Two clear light pipes, 2 mm square, run along the outside of a drive tray's right rail and need a housing that also slides on the bay's wall. Taking y from the tray's front wall and z from the drive's base, the rail's outer face and the bay's wall are 3.35 mm apart. The upper pipe runs at z = 15.7 and dips from y = 145 to z = 8.8 at 159.5; the lower runs at 12.5 and dips from 144 to 4.4 at 158.5. Both end at y = 166.3, facing LEDs behind. What is left of their moulding gates stands up from them at y = 85. Screw heads, up to 7 mm wide, stand out of the rail at z = 6.35, y = 23, 38, 124.6 and 139.6. The 0.8 mm rail has slots 2 x 7.4 mm at z = 7, y = 7, 45, 67.5, 94.5 and 117, and 1.6 mm holes at y = 162, z = 6.6 and 11, with 0.6 mm free behind it. Temperatures swing 40 K either way, UL 94 V-0 applies, and 200,000 are needed a year.

Channels open toward the rail let the part be moulded without slides, and the rail itself closes them. They are 2.2 mm square, which leaves a 1.15 mm roof as the sliding face. The material is flame-retardant PC-ABS.

Fastening must not use up the 0.6 mm behind the rail, so five tongues and two pegs are heat-staked to heads 0.4 mm high. The pegs fix the rear end, where the pipes must face their LEDs. The tongues are 1.2 mm thick in 2 mm slots: over 155 mm and 40 K plastic and steel part by 155 x 40 x 53e-6 = 0.33 mm, and 0.4 mm is free.

The dips in the channels also hold the pipes lengthwise. Round holes of 7.5 mm would leave 0.25 mm round the screw heads, which is too little at the front: at y = 23, 139 mm from the pegs, the guide moves by 139 x 40 x 53e-6 = 0.29 mm, and at y = 38 by 0.26 mm. All four holes are therefore 8 mm long along y and 7.5 mm wide, which leaves a 7 mm head 0.5 mm at either end. The nose runs 3.7 mm past the pipes' ends and is ramped, so the bay's edge meets it and not their polished faces.

CAD program (CadQuery, mm):

```python
"""Pipe guide."""

import math

import cadquery as cq

SEAT = 51  # x, from the tray's middle to the seat that the drive is screwed to
SCREW_Z = 6.35
SCREW_SPAN = 101.6
SCREW_Y = [y + span for y in (23, 38) for span in (0, SCREW_SPAN)]
BAY_X = 55.75  # the bay's right wall, on which the pipe guide slides
T = 0.8
SLOT_Z = 7
STAND_OFF = 0.6
RIGHT_IN, RIGHT_X, RIGHT_H, RIGHT_L = SEAT + STAND_OFF, SEAT + STAND_OFF + T, 19, 170
STAKE_SLOTS = [(y, SLOT_Z) for y in (7, 45, 67.5, 94.5, 117)]
PEGS = [(162, 11), (162, 6.6)]
DRAFT = 0.6
Z1 = 25.4
FRONT = -32.5
PIPE = 2
PIPE_PLAY = 0.2
PIPE_CURVE = 15
LAMP_Z = 12.5
PIPE_RUN = {1: [(-12, LAMP_Z, 6), (-7, 15.7, 6), (145, 15.7), (159.5, 8.8)], -1: [(144, LAMP_Z), (158.5, 4.4)]}
GUIDE = [(1.5, 1.2), (RIGHT_L, 1.2, 1.5), (RIGHT_L, 12.4, 1.5), (159, 12.4, 5), (146.5, 18.1, 10), (1.5, 18.1)]
GUIDE_HOLLOW = [(2.8, 2.5), (157, 2.5), (143.5, 10.4), (2.8, 10.4)]
GUIDE_TAPER, GUIDE_RIB, HEAD_ROOM = 10, 1.2, (8, 7.5)  # the screw heads' holes are longer along y, where the guide grows
SPRUE_Y, SPRUE_GAP = 85, 4  # a gap in the channels' upper walls clears what is left of the pipes' gates
NOSE = [(BAY_X, 164.5), (RIGHT_X + 1, RIGHT_L)]  # the ramp that meets the bay's edge ahead of the pipes' ends
STAKE, STAKE_HEAD, PEG_D, PEG_HEAD, STAKE_H = 7, (3.2, 8.4), 1.5, 2.6, 0.4  # heat-staked: the pegs place the guide, and the tongues let it grow in their slots


def rounded(points):
    """A polygon; a point's third number rounds that corner."""
    corners = [p[:2] for p in points]
    shape = cq.Sketch().polygon(corners + corners[:1])
    for x, y, *radius in points:
        if radius:
            shape = shape.vertices(cq.selectors.NearestToPointSelector((x, y, 0))).fillet(radius[0]).reset()
    return shape


def pipe_course(side, width, end):
    """A band along a light pipe, seen from the side; its dip holds the pipe lengthwise in the guide."""
    points = [(FRONT, LAMP_Z), *PIPE_RUN[side], (end, PIPE_RUN[side][-1][1])]
    slopes = [math.atan2(q[1] - p[1], q[0] - p[0]) for p, q in zip(points, points[1:])]

    def border(offset):
        corners = []
        for (y, z, *own), a, b in zip(points, slopes[:1] + slopes, slopes + slopes[-1:]):
            reach = offset / math.cos((b - a) / 2)
            corner = (y - reach * math.sin((a + b) / 2), z + reach * math.cos((a + b) / 2))
            if a != b:
                radius = own[0] if own else PIPE_CURVE
                corner += (radius - offset if b > a else radius + offset,)
            corners.append(corner)
        return corners

    return rounded(border(-width / 2) + border(width / 2)[::-1])


def rail_plane(x=RIGHT_X):
    """The plane at x, drawn on in y and z."""
    return cq.Workplane("YZ", origin=(x, 0, 0))


def guide_body():
    body = rail_plane().placeSketch(rounded(GUIDE)).extrude(BAY_X - RIGHT_X, taper=GUIDE_TAPER)
    ramp = cq.Workplane("XY").polyline([*NOSE, (BAY_X, RIGHT_L)]).close().extrude(Z1, both=True)
    return body.cut(ramp)


# the hollows that face the rail: the pipes' channels, and the ribbed hollow below them
channel = PIPE + PIPE_PLAY
hollow = rounded(GUIDE_HOLLOW).push(STAKE_SLOTS).rect(GUIDE_RIB, RIGHT_H, mode="s")
guide = guide_body().cut(rail_plane().placeSketch(hollow).extrude(channel, taper=DRAFT))
for side in PIPE_RUN:
    guide = guide.cut(rail_plane().placeSketch(pipe_course(side, channel, RIGHT_L + 1)).extrude(channel))
guide = guide.cut(
    rail_plane().center(SPRUE_Y, (LAMP_Z + RIGHT_H) / 2).rect(SPRUE_GAP, RIGHT_H - LAMP_Z).extrude(channel)
)

# the channels are open in the nose, toward the LEDs, and holes clear the screws' heads
nose_start, nose_end = NOSE[0][1] + 0.4, RIGHT_L + 1
guide = guide.cut(
    rail_plane()
    .pushPoints([((nose_start + nose_end) / 2, run[-1][1]) for run in PIPE_RUN.values()])
    .rect(nose_end - nose_start, channel)
    .extrude(BAY_X - RIGHT_X)
)
guide = guide.cut(
    rail_plane().pushPoints([(y, SCREW_Z) for y in SCREW_Y]).slot2D(*HEAD_ROOM).extrude(BAY_X - RIGHT_X)
)

# tongues and pegs through the rail, with their heads
guide = (
    guide.union(rail_plane().pushPoints(STAKE_SLOTS).rect(GUIDE_RIB, STAKE).extrude(-T))
    .union(rail_plane(RIGHT_IN).pushPoints(STAKE_SLOTS).rect(*STAKE_HEAD).extrude(-STAKE_H))
    .union(rail_plane().pushPoints(PEGS).circle(PEG_D / 2).extrude(-T))
    .union(rail_plane(RIGHT_IN).pushPoints(PEGS).circle(PEG_HEAD / 2).extrude(-STAKE_H))
)

result = guide
```
